- Buoyancy block inside the flooded motor room of a pool robot, one each side; the same piece must fit left and right.
- Needed: 60,000 a year.
- Datum: x from the block's middle, y rearward from mid-wheelbase, z from the floor; mm.
- Displace at least 0.5 litre, at depths to 4 m.
- Motor barrel crosses below along x: axis y 3.6, z 75, radius 21.2, with straight sides down to a flange whose screw heads reach z 46.7.
- A cable plug also crosses on one side: y 52 to 91, up to z 80.
- Ceiling: plane through y -35, z 101, rising 25° rearward. Front wall: y -42 at z 48, leaning rearward to meet the ceiling at y -35, z 101, in a corner of radius 12.
- Free width: x -33 to 34.
- Held by an upright blade on the floor pan: x 0, y 102 to 124, top z 85, 3.2 thick at z 48 and 2.4 at the top.

Closed-cell foam keeps its lift if it is scratched, where a hollow float would fill through one crack. It is expanded in a shut mould, which gives the sloping top and both arches in one shot.

The block is 64 mm wide and follows the ceiling 1 mm below it as far back as y 86, so it can't rise off its blade. Behind that its top slopes down to about z 122. Two arches, open below, straddle the barrel and the plug. Both are there in every block, so one mould serves both sides. Their walls lean 3.5° to come off the core.

What remains displaces about 0.58 litre: some 93 cm² of side area times 62 mm of mean width. The slot is 2.6 mm wide at its mouth and narrows upward, so it grips the blade without screws. The foot at z 48 clears the screw heads by 1.3 mm.

The part in CadQuery (millimetres):

```python
"""Tray float. Stands on a blade of the tray, straddles the drive barrel and the plug, and is shut in by the shelf. x counts from its middle."""

import math
import cadquery as cq

DRAFT, LEAST_DRAFT = 1.0, 0.6
TRAY_FLOAT_W = 64
TRAY_FLOAT_FOOT = 48
FLOAT_ARCH_Z, FLOAT_ARCH_DRAFT = 99, 3.5
FLOAT_ARCHES = [(-22.5, 29.5, 22), (49, 97, 4)]  # over the drive barrel and over the plug: front, back, corner
BLADE_AT = (102, 124, 85)  # the blade that carries it: front, back, top
STEP_Y = -44
STEP_TOP = (-35, 101)
PUMP_SLOPE = 25


def tan(degrees):
    return math.tan(math.radians(degrees))


def across(corners, half):
    """A side profile of corners (y, z) or (y, z, radius) pulled along x, half to each side."""
    body = cq.Workplane("YZ").polyline([c[:2] for c in corners]).close().extrude(half, both=True)
    for y, z, r in (c for c in corners if len(c) > 2):
        body = body.edges(cq.selectors.NearestToPointSelector((0, y, z))).fillet(r)
    return body


def brick(x0, x1, y0, y1, z0, z1, draft):
    return (
        cq.Workplane("XY", origin=((x0 + x1) / 2, (y0 + y1) / 2, z0))
        .rect(x1 - x0, y1 - y0)
        .extrude(z1 - z0, taper=draft)
    )


def shelf(y):
    """The underside of the shelf over the motor block."""
    return STEP_TOP[1] + (y - STEP_TOP[0]) * tan(PUMP_SLOPE)


def float_arches():
    """The two ways through a tray float, open below."""
    lean = (FLOAT_ARCH_Z - TRAY_FLOAT_FOOT) * tan(FLOAT_ARCH_DRAFT)
    return [
        across([(a, TRAY_FLOAT_FOOT), (b, TRAY_FLOAT_FOOT), (b - lean, FLOAT_ARCH_Z, r), (a + lean, FLOAT_ARCH_Z, r)], TRAY_FLOAT_W)
        for a, b, r in FLOAT_ARCHES
    ]


half, (front, back, top), foot, nose = TRAY_FLOAT_W / 2, BLADE_AT, TRAY_FLOAT_FOOT, STEP_TOP[0] + 1.5
profile = [(STEP_Y + 3, foot), (back + 8, foot), (back + 6, 122, 6), (86, shelf(86) - 1, 6), (nose, shelf(nose) - 1, 11)]

block = across(profile, half).intersect(brick(-half, half, -60, 150, foot, 170, DRAFT))
for arch in float_arches():
    block = block.cut(arch)
block = block.cut(brick(-1.3, 1.3, front + 0.5, back - 0.5, foot - 1, top, LEAST_DRAFT))

result = block
```
